Please design a skirt panel for the round nose of a flight simulator's cabin. It closes the view under the deck and has to look like one smooth body with its neighbours.

Work from the nose's vertical axis and the deck's top. The deck's edge is at 2,994 mm radius. The outer face starts at 3,000 mm, level with the deck's top, and follows the neighbours' line: 10 mm straight down, inward by 28° on a 1,200 mm radius, 10 mm straight, a further 57° on 350 mm, and 10 mm straight. Neighbouring panels end 5 mm outside two upright planes that stand 30° apart.

Two aluminium hangers, 9° each side of the middle, carry it from behind, and an aluminium flange behind each side edge ties it to the next panel. The cabin shakes at up to 0.6 g sideways and 0.8 g upright, indoors. Quantity: 48 a year.

The surface curves both in plan and down its height, so it can't be rolled or folded from flat. Laminate would take the shape, but occupies a mould while it cures. I stretch a laser-cut aluminium blank over a tool and trim it; 48 a year justify the tool.

5052-H32 stretches well, welds to the aluminium hangers and doesn't rust. At 4 mm the inner face lies at 2,996 mm, which clears the deck's edge by 2 mm. The panel weighs about 1.44 m² × 10.7 = 15 kg, so shaking upright at 0.8 g loads the hangers with 15 × 9.81 × 1.8 = 265 N.

It spans 30° less 10 mm at the rim, which puts each edge 5 mm short of its plane. With the neighbours' 5 mm this makes an open joint of 10 mm, so small errors in forming don't show as a step or a clash. The toe, about 767 mm down, is trimmed upright. The skin itself has no holes.

The model, in build123d:

```python
"""Nose skirt."""

import math
from build123d import *

DECK_Z = 1050
SKIN = 4
SEAM = 10
HALF_W = 3000
NOSE_X = -1065
SKIRT_ARCS, SKIRT_FLAT, SKIRT_SECTOR = ((1200, 28), (350, 57)), 10, 30
CHIN_X = -3340
CHIN_Y = 2050
CHIN_TOP = 850
BELLY_T = 3
DOWN = (Align.CENTER, Align.CENTER, Align.MAX)


def point(place, *at):
    return (place * Pos(*at)).position


def outline(corners, mode=Mode.ADD):
    area = sum(a[0] * b[1] - a[1] * b[0] for a, b in zip(corners, [*corners[1:], corners[0]]))
    return Polygon(*(corners if area > 0 else corners[::-1]), align=None, mode=mode)


def window(x0, x1, y0, y1, mode=Mode.ADD):
    return outline([(x0, y0), (x1, y0), (x1, y1), (x0, y1)], mode)


def swept(section, arc):
    """Revolves a (radius, z) section about z, evenly to both sides of +x."""
    return revolve(Rot(0, 0, -arc / 2) * (Plane.XZ * section), Axis.Z, arc)


def skirt_line(radius, inset):
    """The skirt's profile from the deck down, inset from its outer face."""
    with BuildLine() as line:
        run = Line((radius - inset, 0), (radius - inset, -SKIRT_FLAT))
        for bend_radius, angle in SKIRT_ARCS:
            arc = JernArc(run @ 1, run % 1, bend_radius - inset, -angle)
            run = Line(arc @ 1, arc @ 1 + (arc % 1) * SKIRT_FLAT)
    return line.edges(), Vector(radius - inset, 0), run @ 1


def skirt_section(radius):
    (outer, *outer_ends), (inner, *inner_ends) = skirt_line(radius, 0), skirt_line(radius, SKIN)
    with BuildSketch() as section:
        with BuildLine():
            add([*outer, *inner])
            for a, b in zip(outer_ends, inner_ends):
                Line(a, b)
        make_face()
        window(0, outer_ends[1].X + 1, -DECK_Z, 0, Mode.SUBTRACT)  # the toe is trimmed upright
    return section.sketch


NOTCH_Z = CHIN_TOP + BELLY_T + 2 - DECK_Z


def chin_notch(hand):
    x, y = NOSE_X - CHIN_X + 2, CHIN_Y + 2
    return [tuple(point(Rot(0, 0, hand * 1.5 * SKIRT_SECTOR), a, -hand * b, 0))[:2] for a, b in ((x, y), (x - 760, y), (x - 330, y - 400), (x, y - 900))]


hand = 0

with BuildPart() as part:
    swept(skirt_section(HALF_W), SKIRT_SECTOR - math.degrees(SEAM / HALF_W))
    if hand:
        with BuildSketch(Plane.XY.offset(NOTCH_Z)):
            outline(chin_notch(hand))
        extrude(amount=-DECK_Z, mode=Mode.SUBTRACT)
        with Locations((*chin_notch(hand)[0], NOTCH_Z)):
            Box(400, 200, 40, align=DOWN, mode=Mode.SUBTRACT)  # corner relief

result = part.part
```
